Four of these parts carry the deck of a 600 kg lifting table, each on a 12 mm pin that joins it to a pair of lifting links. With the underside of the deck's 4 mm carrier plate as datum, the pin's axis is 18.2 mm down, and the links' bush collars face each other 45.2 mm apart. Two M6 screws come down through the plate, 14 mm to each side of the pin, and reach 8 mm below it. When the deck is lowered, the part must land on a rubber pad 20 mm across, whose top is then 37 mm below the datum, and squeeze it by about 1 mm. The worst corner carries 2.2 kN straight down. We build 800 tables a year, so 3,200 parts.

The height follows from the pad. A foot 38 mm below the plate squeezes the rubber by 1 mm, so the lowered, empty deck rests on its pads and not on the links.

A solid block 45 mm wide fills the space between the link collars with 0.2 mm to spare and supports the pin over its whole middle. There the pressure is only 2200 / (12 x 45) = 4 MPa. C45 is chosen for the reamed eye and the threads rather than for strength.

The outline is 44 mm long at the top, where the two M6 threads need room. Below the pin's axis it tapers to a foot with about 20 mm of flat, just enough for the pad; the metal cut away there would carry nothing.

Outline and eye are milled in one set-up, so the pin lies square to the block. The threads follow in a jig, 14 mm deep, and stay nearly 6 mm clear of the eye.

The model, in CadQuery:

```python
"""Top seat. Hangs from z = 0."""

import math
import cadquery as cq

LEAD_IN = 0.5


def sin(degrees):
    return math.sin(math.radians(degrees))


def both_sides(points):
    return [*points, *[(-x, y) for x, y in reversed(points)]]


SCREW_Z = 157
LINK = 160
LINK_ANGLE = 53
PIN_D = 12
RISE = LINK * sin(LINK_ANGLE)
BLOCK, TAPPED = (45, 40, 50), 14
TOP_SEAT_L, TOP_SEAT_H, TOP_SEAT_SCREW = 44, 38, 14
DECK_Z = 315
MAT_T = 4
PAN_T = 4
CARRIER_T = 4
CARRIER_Z = DECK_Z - MAT_T - PAN_T
PIN_Z = SCREW_Z + RISE - CARRIER_Z + CARRIER_T

seat = (
    cq.Workplane("YZ")
    .polyline(both_sides([(12, -TOP_SEAT_H), (TOP_SEAT_L / 2, -22), (TOP_SEAT_L / 2, 0)]))
    .close()
    .extrude(BLOCK[0] / 2, both=True)
)
seat = seat.edges("|X and (not >Z) and (not <Z)").fillet(6)
seat = seat.edges("|X and <Z").fillet(3)

# An H7 bore with a lead-in chamfer at both ends.
seat = seat.faces(">X").workplane(origin=(0, 0, PIN_Z)).hole(PIN_D)
seat = seat.edges(
    cq.selectors.BoxSelector((-BLOCK[0], -1, PIN_Z - 1), (BLOCK[0], 1, PIN_Z + 1))
).chamfer(LEAD_IN)

seat = (
    seat.faces(">Z")
    .workplane(origin=(0, 0, 0))
    .pushPoints([(0, -TOP_SEAT_SCREW), (0, TOP_SEAT_SCREW)])
    .hole(6, TAPPED)
)

result = seat
```
